- Job: closes the top of a drone's fuselage and keeps the wind off gas and electrics. Five a year.
- Datum: the nose, on the level seam with the lower shell; mm.
- Outside half width / height above the seam: 96/120 at 245 aft, 105/163 at 445, 106/132 at 800, 104/90 at 1,090, 103/74 at 1,400, 106/47 at 1,950.
- It is bonded to longerons along the seam and to frames and a bulkhead at 165, 330, 640, 935, 1,104, 1,158, 1,275, 1,345, 1,510 and 1,800. A ring laps the last 24 mm inside; the tail cone's face is at 1,960.
- A removable canopy forms the top ahead of 1,072. Its flat base is 55 above the seam there and rises 1.3° towards the nose.
- A 4 mm plywood rim is bonded under the canopy's seat, from 176 to 1,068. It holds the canopy by four studs, 22 either side of the middle at 214 and 30 at 1,050, which the seat's opening must clear.
- Under the canopy, a 140 x 196 module must pass in and out.
- Leaked hydrogen must escape at the crown between 1,107 and 1,158, and also just ahead of the bulkhead at 1,104, where the gas hose to the fuel cell starts.
- Outdoors, 0 to 35 °C, 20 m/s.

Frames and longerons carry the concentrated loads, so this piece can be a thin skin. At five a year a sheet formed over one tool suits it. ASA stands sunlight, and the wall ends up 1.1 mm thick.

The canopy's seat is formed in the same pull, as a step that follows the sloping base. Its rear wall leans back 3° so that the shell leaves the tool, and it stands 0.5 mm behind the canopy's end line.

A hatch from 182 to 1,060 mm is routed in the floor of the step. It leaves a ledge 7 mm wide inside the walls, which stiffens the edge and lets the module through.

Six 3 mm holes at the crown, 1,112 to 1,132 mm aft, let hydrogen out at its highest point. Four 5 mm holes in the flanks further aft help to vent the bay. They lie 30 to 34 mm below the crown, so hydrogen there runs forward above them, through notches in the frames, to the six holes. The rear edge stops 0.2 mm short of the tail cone, so the cone bears on the ring and not on thin sheet.

Ahead of the bulkhead the shell as drawn misses its need. Between the step's rear wall and 1,104 the crown forms a pocket almost 40 mm deep, right above the gas hose's fitting, and no hole leads out of it. Two more 3 mm holes must be drilled there, 5 mm either side of the middle at 1,085, before hydrogen is let into the hose.

CAD program (build123d, mm):

```python
"""Upper shell."""

from bisect import bisect
from functools import cache
from math import cos, pi, radians, sin, tan
from build123d import *

PORT, STARBOARD = SIDES = (1, -1)
UP = (0, 0, 1)
PLAY = 0.2
HULL_WALL = 1.1
HULL = (  # y, half width, crown, keel, and how flat the upper and the lower flanks are
    (0, 3.5, 4, 3, 0, 0), (30, 22, 27, 14, 0, 0.006), (80, 49, 55, 31, 0, 0.015), (150, 77, 81, 50, 0, 0.025),
    (245, 96, 120, 66, 0.003, 0.035), (345, 102, 153, 77, 0.01, 0.04), (445, 105, 163, 84, 0.018, 0.04),
    (600, 106, 156, 89, 0.027, 0.037), (800, 106, 132, 91, 0.035, 0.033), (1090, 104, 90, 92, 0.052, 0.032),
    (1400, 103, 74, 92, 0.055, 0.032), (1700, 103, 61, 91, 0.053, 0.025), (1950, 106, 47, 87, 0.042, 0.01),
    (2100, 109, 35, 78, 0.026, 0.002), (2250, 107, 18, 52, 0.01, 0), (2388, 97, 2, 2, 0, 0))
CONE_Y = 1960
SHELL_END = CONE_Y - PLAY  # the cone bears on its frame, not on the sheets' edges
SHARP_Y, LINES_END = 2048, 2060  # the shells' lines run on past their trimmed end
CANOPY_END, SILL_Z, SILL_SLOPE, CANOPY_GAP, RECESS_DRAFT, RECESS_RADIUS = 1072, 55, 1.3, 0.5, 3, 4.5
HATCH_Y = (182, 1060)
LEDGE = 7
BAY_VENTS = ((74, 1405), (72, 1530))
VENT_D = 3
CROWN_VENTS = [(x, y) for x in (-5, 5) for y in (1112, 1122, 1132)]


def pad(xs, ys, zs, radius=0, mode=Mode.ADD):
    """A rectangle between xs and ys, extruded between zs."""
    with BuildSketch(Plane.XY.offset(min(zs))) as sketch:
        with Locations((sum(xs) / 2, sum(ys) / 2)):
            Rectangle(abs(xs[1] - xs[0]), abs(ys[1] - ys[0]))
        if radius:
            fillet(sketch.vertices(), radius)
    extrude(sketch.sketch, abs(zs[1] - zs[0]), mode=mode)


def pocket(xs, ys, zs, radius=0):
    pad(xs, ys, zs, radius, Mode.SUBTRACT)


def boss(at, way, d, length, mode=Mode.ADD):
    with BuildSketch(Plane(at, z_dir=way)) as sketch:
        Circle(d / 2)
    extrude(sketch.sketch, length, mode=mode)


def bore(at, way, d, length):
    boss(at, way, d, length, Mode.SUBTRACT)


def flat(wire):
    """The face in a wire on the xy plane, looking up."""
    face = Face(wire)
    return face if face.normal_at().Z > 0 else -face


def outline(*points):
    return flat(Wire.make_polygon(points))


def between(one, other):
    """The closed wire of two splines that run the same way, and of lines where their ends lie apart."""
    edges = [Edge.make_spline([Vector(p) for p in row], parameters=list(range(len(row)))) for row in (one, other)]
    return Wire(edges + [Edge.make_line(one[k], other[k]) for k in (0, -1) if (Vector(one[k]) - Vector(other[k])).length > 1e-6])


def steps(start, end, count, power=1):
    return [start + (end - start) * (k / count) ** power for k in range(count + 1)]


@cache
def batten(rows):
    """The slopes, at each row, of the curves that a drawing batten takes through the rows."""
    gaps = [b[0] - a[0] for a, b in zip(rows, rows[1:])]
    rates = [[(v - u) / h for u, v in zip(a, b)] for a, b, h in zip(rows, rows[1:], gaps)]
    slopes = [*rates, rates[-1]]
    for _ in range(40):
        for k, (g, h) in enumerate(zip(gaps, gaps[1:]), 1):
            slopes[k] = [(h * (3 * p - a) + g * (3 * q - b)) / (2 * (g + h)) for p, q, a, b in zip(rates[k - 1], rates[k], slopes[k - 1], slopes[k + 1])]
        for end, inner in ((0, 1), (-1, -2)):
            slopes[end] = [(3 * p - a) / 2 for p, a in zip(rates[end], slopes[inner])]
    return slopes


@cache
def smooth(rows, at):
    """The rows' values at a station between them."""
    k, slopes = min(max(bisect([r[0] for r in rows], at) - 1, 0), len(rows) - 2), batten(rows)
    h = rows[k + 1][0] - rows[k][0]
    t = (at - rows[k][0]) / h
    return [(1 + 2 * t) * (1 - t) ** 2 * a + t * (1 - t) ** 2 * h * p + t * t * (3 - 2 * t) * b + t * t * (t - 1) * h * q
            for a, b, p, q in zip(rows[k], rows[k + 1], slopes[k], slopes[k + 1])][1:]


def hull_point(y, turn, half, inset=0):
    """A point of the upper (1) or lower (-1) half; turn runs from 0 at the port seam to pi."""
    def on(y, t, less=0):
        width, crown, keel, upper, lower = smooth(HULL, y)
        height, k = (crown, upper) if half > 0 else (keel, lower)
        edge = less * max(1, width / (crown + keel))
        return Vector((width - edge) * (cos(t) + k * cos(3 * t)) / (1 + k), y, (height - less) * (sin(t) - k * sin(3 * t)) / (1 + k))
    normal = (on(y + 0.5, turn) - on(y - 0.5, turn)).cross(on(y, turn + 0.001) - on(y, turn - 0.001)).normalized()
    p = on(y, turn) - Vector(normal.X, 0, normal.Z) * (inset / (1 - normal.Y ** 2))
    if y > SHARP_Y:  # the tail cone's edges are sharper than its wall is thick
        p = on(y, turn, inset)
    return Vector(p.X, y, half * p.Z)


def hull_arch(y, half, inset):
    return [hull_point(y, t, half, inset) for t in steps(0, pi, 20)]


def hull_section(y, half, inset, skirt=0):
    if not half:
        return between(hull_arch(y, 1, inset), hull_arch(y, -1, inset))
    arch = hull_arch(y, half, inset)
    foot = [Vector(p.X + s * skirt / 20, y, -half * skirt) for s, p in ((-1, arch[-1]), (1, arch[0])) if skirt]
    return Wire([Edge.make_spline(arch, parameters=list(range(len(arch)))), *Wire.make_polygon([arch[-1], *foot, arch[0]], close=False).edges()])


def hull_stations(end):
    return steps(0, end, 40, 1.6)


@cache
def hull(inset, half=0, start=0, end=LINES_END, skirt=0):
    """The fuselage's body, less inset all round; half 1 or -1 gives what lies above or below the seam, and a skirt beyond it."""
    stations = steps(start, end, 10) if start else [inset, *hull_stations(end + 10 * inset)[1:]]
    return Solid.make_loft([hull_section(y, half, inset, skirt) for y in stations])


def half_width(y, z, inset=0):
    low, high = 0, pi / 2
    for _ in range(20):
        p = hull_point(y, (low + high) / 2, 1 if z > 0 else -1, inset)
        low, high = ((low + high) / 2, high) if abs(p.Z) < abs(z) else (low, (low + high) / 2)
    return p.X


def sill_z(y):
    return SILL_Z + (CANOPY_END - y) * tan(radians(SILL_SLOPE))


def sill_plan(ys, above, margin, radius):
    """The inside of the fuselage in plan, at a height above the canopy's sill, less a margin at each side."""
    edge = [(half_width(y, sill_z(y) + above, HULL_WALL) - margin, y) for y in steps(*ys, 20, 1.5)]
    with BuildSketch() as plan:
        add(flat(between(edge, [(-x, y) for x, y in edge])))
        fillet(plan.vertices(), radius)
    return plan.sketch


def recessed(body, depth):
    """The upper shell's outside or inside, with the step that the canopy fills."""
    end, high = CANOPY_END + CANOPY_GAP + depth, 200
    with BuildPart() as step:
        add(body)
        with BuildSketch(Plane.YZ) as side:
            add(outline((0, sill_z(0) - depth), (end, sill_z(end) - depth), (end + high * tan(radians(RECESS_DRAFT)), SILL_Z + high), (0, SILL_Z + high)))
            fillet(side.vertices().sort_by_distance((end, SILL_Z))[0], 1.5 + depth)
        extrude(amount=150, both=True, mode=Mode.SUBTRACT)
        fillet([edge for face in step.faces() for rim in face.inner_wires() for edge in rim.edges()], RECESS_RADIUS - depth)
    return step.part


def hatch_openings():
    with BuildSketch() as cuts:
        add(sill_plan(HATCH_Y, 0, LEDGE, 8))
        with Locations(*[(s * x, y) for s in SIDES for x, y in BAY_VENTS]):
            Circle(2.5)
    return cuts.sketch


def shell_core(half):
    """The inside of a shell, and so its forming tool."""
    with BuildPart() as core:
        add(hull(HULL_WALL, half, skirt=3))
        split(bisect_by=Plane((0, CONE_Y + 8, 0), z_dir=(0, -1, -half * tan(radians(RECESS_DRAFT)))))
    return recessed(core.part, HULL_WALL) if half > 0 else core.part


with BuildPart() as piece:
    add(recessed(hull(0, 1), 0))
    add(shell_core(1), mode=Mode.SUBTRACT)
    pocket((-150, 150), (SHELL_END, LINES_END + 1), (-1, 200))
    extrude(hatch_openings(), 200, mode=Mode.SUBTRACT)
    for x, y in CROWN_VENTS:
        bore((x, y, 0), UP, VENT_D, 200)

result = piece.part
```
